- Task: catch what drips past a drive pinion, and lead it out of an electronics bay.
- Datum: the chassis's underside (z = 0), below which the bay lies; x = 0 at the pinion's axis; y = 0 at its middle.
- Pinion: 62 mm over its tips, 8 mm wide, axis at z = −15.95. It rises through a chassis window of 56 × 11 mm. Its hub, 22 mm across, runs from y = −4 to −14.
- The bay's floor lies from z = −51 to −54, with a 9 mm hole at x = 0, y = 0. This floor is lowered for service.
- Free room: x from −37 to 38, y from −19 to 11.
- Fixing: two M3 threads through the chassis, which is 4 mm thick, at x = ±27, y = −12.
- Load: its own weight and a little water with dust and ammonia.
- 0 to 40 °C. 100 needed yearly.

Water comes through the window with the pinion, so the part is a narrow cup that wraps the gear and shuts against the chassis. Its U shape, side opening and spout would all draw straight up and down from a mould, but 100 a year hardly pay for one. Printed nylon needs no mould, and resists the ammonia.

Inside, the cup has a radius of 32.5 mm and is 12 mm wide. That leaves 1.5 mm round the tips and 2 mm on each side, and its mouth surrounds the whole window. Walls are 1.5 mm, as it carries only itself.

The hub leaves through a slot 24 mm wide. The slot's lowest edge lies 20.5 mm above the cup's floor, so water that stands in the cup drains before it gets there. But the window's edge lies 1.5 mm out over the hub, so drops from it land there, and through a plain slot they could creep along the hub into the bay. So the slot's edge is carried out round the hub as a gutter, 24 mm wide inside with 1.5 mm walls, as far as y = −17, which is 3 mm past the hub's end. A lip 3 mm high at its end turns the water back into the cup, and leaves 3 mm round the 12 mm shaft. The cup's rim lies only 0.5 mm outside the window's long edges, so rim and gutter are bedded on the chassis in neutral-cure silicone sealant. A bead of it runs on across the slot's open top, where the rim is missing, so that water on the chassis's underside drips off there, over hub and gutter.

A spout, 7 mm outside with a 4 mm bore, ends 1 mm below the bay's floor. The floor's hole slips off it when lowered. Two ears, 2.5 mm thick, take M3 screws beside the hub.

CAD program (FreeCAD, mm):

```python
"""Pinion well. A cup round the pinion; what drips in leaves by its spout, through the bay's floor.

The brief's datum lies at x = -165, y = 23, z = -17 here.
"""

import FreeCAD as App
import Part
from FreeCAD import Vector

DOWN = Vector(0, 0, -1)
NEAR = Vector(0, -1, 0)
FAR = Vector(0, 1, 0)
SIDES = (-1, 1)
CLEAR = {2: 2.4, 2.5: 2.9, 3: 3.4, 4: 4.5, 5: 5.5, 6: 6.6, 8: 9}
MODULE = 1
RACK_H = 3.5
RACK_Y = 23
WALL = 3
DECK_Z = -10
CHASSIS_T = 4
KEEL_Z = -71
CHASSIS_Z = DECK_Z - WALL
BAY_Z = CHASSIS_Z - CHASSIS_T
DRAIN_D = 4
PINION_X = -165
PINION_TEETH = 60
PINION_HUB_D = 22
MESH_PLAY = 0.45  # the pinion's axis lies this much lower than in close mesh with its rack
PINION_Z = -RACK_H + MODULE - MODULE * PINION_TEETH / 2 - MESH_PLAY
WELL_R, WELL_W, WELL_T, WELL_EAR, SPOUT_D = 32.5, 12, 1.5, 2.5, 7
GUTTER_L, GUTTER_LIP = 11, 3  # its length from the cup's inside, and the height of the lip at its end
WELL_SCREWS = [(PINION_X + s * 27, RACK_Y - WELL_W) for s in SIDES]


def block(x, y, z):
    """A box between two sizes on each axis."""
    return Part.makeBox(x[1] - x[0], y[1] - y[0], z[1] - z[0], Vector(x[0], y[0], z[0]))


def well_outline(r, y):
    """A U about the pinion's axis, up to the chassis."""
    left, right = Vector(PINION_X - r, y, PINION_Z), Vector(PINION_X + r, y, PINION_Z)
    arc = Part.Arc(left, Vector(PINION_X, y, PINION_Z - r), right).toShape()
    sides = Part.makePolygon([right, Vector(PINION_X + r, y, BAY_Z), Vector(PINION_X - r, y, BAY_Z), left])
    return Part.Face(Part.Wire([arc] + sides.Edges))


near, floor, slot = RACK_Y - WELL_W / 2, PINION_Z - WELL_R, PINION_HUB_D / 2 + 1

cup = well_outline(WELL_R + WELL_T, near - WELL_T).extrude(FAR * (WELL_W + 2 * WELL_T))
ears = [block((x - 5, x + 5), (y - 5, near), (BAY_Z - WELL_EAR, BAY_Z)) for x, y in WELL_SCREWS]
spout = Part.makeCylinder(SPOUT_D / 2, floor - KEEL_Z + 1, Vector(PINION_X, RACK_Y, floor), DOWN)
gutter = well_outline(slot + WELL_T, near).extrude(NEAR * GUTTER_L)  # a gutter catches what drips off the hub
body = cup.multiFuse(ears + [spout, gutter]).removeSplitter()

body = body.cut(well_outline(WELL_R, near).extrude(FAR * WELL_W))
body = body.cut(well_outline(slot, near).extrude(NEAR * (GUTTER_L - WELL_T)))
body = body.cut(well_outline(slot - GUTTER_LIP, near).extrude(NEAR * GUTTER_L))  # the shaft's way over the lip
body = body.cut(Part.makeCylinder(DRAIN_D / 2, floor - KEEL_Z + 2, Vector(PINION_X, RACK_Y, floor + 1), DOWN))
for x, y in WELL_SCREWS:
    body = body.cut(Part.makeCylinder(CLEAR[3] / 2, WELL_EAR + 1, Vector(x, y, BAY_Z + 0.5), DOWN))

result = body.removeSplitter()
Part.show(result)
```
